- Closes the cleaning and service opening in the tail of a drone's converter housing. It is opened by a gloved hand, without tools.
- Datum: the housing's outer face, depths inward, all on one centre line.
- Recess: 90.6 mm diameter, 11 mm deep. Its floor meets a foam ring glued to the cap's back, 82 mm inside and 89 mm outside, 3 mm thick, which seals at 2 mm.
- Bore: 70.6 mm. Behind the recess is a 3 mm lip, from 11 to 14 mm deep, with three notches at 120°, each 26° wide and reaching a radius of 39 mm.
- Behind the lip, tracks 3.5 mm deep allow a 45° turn between stops.
- Nothing may stand proud of the outer face.
- Spray and cleaning jets outside, damp moving air inside.
- One per aircraft, 50 a year.

The notched lip calls for a bayonet, and the flush face for a sunken grip. Both come out of the powder bed in one PA12 piece, with no mould.

The cap is a 90 mm disc, 9 mm thick. In an 11 mm recess that leaves exactly the 2 mm the foam needs to seal. A round pocket, 65 mm across, is sunk 14.5 mm from the face into the spigot, and its 2.5 mm floor closes the spigot's end. A straight grip bar 12 mm wide crosses the pocket and ends level with the face.

The glove sets the pocket's size: a gloved fingertip needs about 20 mm, and the bar leaves 26.5 mm on each side at its middle. A shaped grip in a pocket kept within the disc would leave 7 to 8 mm along its long sides and 13 mm at the widest, at a depth of 6.5 mm, and a gloved hand couldn't open the cap.

Behind the disc a hollow 70 mm spigot with a 2.5 mm wall centres the cap with 0.3 mm of play a side. It carries three lugs, each 24° wide and 3 mm thick, reaching a radius of 38.5 mm. They pass the notches and turn behind the lip. Each lug's leading end is ramped by about 1.3 mm, so the turn itself squeezes the foam.

The model, in CadQuery:

```python
"""Intake cap. Pushed in and turned clockwise. It opens on the converter's air way, to clean it, and on a service socket. The outer face is z = 0 and z points outward, so depths are negative."""

import cadquery as cq

GASKET_FITTED = 2
HOUSING_WALL = 2.5
CAP_D = 90
CAP_T = 9
CAP_POCKET = 14.5  # reaches into the spigot, and its floor closes the spigot's end
CAP_GRIP_W = 12  # leaves 26.5 on each side for gloved fingertips
CAP_SPIGOT_D = 70
CAP_LUG_R = 38.5
CAP_LUG_ARC = 24
CAP_LUGS = 3
CAP_FLANGE_T = 3

CAP_SEAT, CAP_LUG_ANGLES = -CAP_T - GASKET_FITTED, [360 * k / CAP_LUGS for k in range(CAP_LUGS)]
CAP_LUG_TOP, CAP_END = CAP_SEAT - CAP_FLANGE_T, CAP_SEAT - 2 * CAP_FLANGE_T

r, half = CAP_SPIGOT_D / 2, CAP_LUG_ARC / 2
cap = (
    cq.Workplane("XZ")
    .polyline([(0, 0), (CAP_D / 2 - 1, 0), (CAP_D / 2, -1), (CAP_D / 2, -CAP_T), (r, -CAP_T), (r, CAP_END + 1), (r - 1, CAP_END), (0, CAP_END)])
    .close()
    .revolve(360, (0, 0), (0, 1))
)
cap = cap.cut(cq.Workplane("XY").circle(r - HOUSING_WALL).extrude(-CAP_POCKET))
# the grip bar runs into the spigot's wall at both ends
cap = cap.union(cq.Workplane("XY").rect(2 * r - HOUSING_WALL, CAP_GRIP_W).extrude(-CAP_POCKET))

lug = (
    cq.Workplane("XZ")
    .polyline([(r - 1, CAP_END), (CAP_LUG_R, CAP_END), (CAP_LUG_R, CAP_LUG_TOP), (r - 1, CAP_LUG_TOP)])
    .close()
    .revolve(CAP_LUG_ARC, (0, 0), (0, 1))
)
# the lug's ramp draws the gasket tight
ramp = (
    cq.Workplane("YZ", origin=(r, 0, 0))
    .polyline([(-1, CAP_LUG_TOP), (7, CAP_LUG_TOP), (-1, CAP_LUG_TOP - 1.5)])
    .close()
    .extrude(CAP_LUG_R - r + 1)
)
for angle in CAP_LUG_ANGLES:
    cap = cap.union(lug.rotate((0, 0, 0), (0, 0, 1), angle - half))
    cap = cap.cut(ramp.rotate((0, 0, 0), (0, 0, 1), angle - half))

result = cap
```
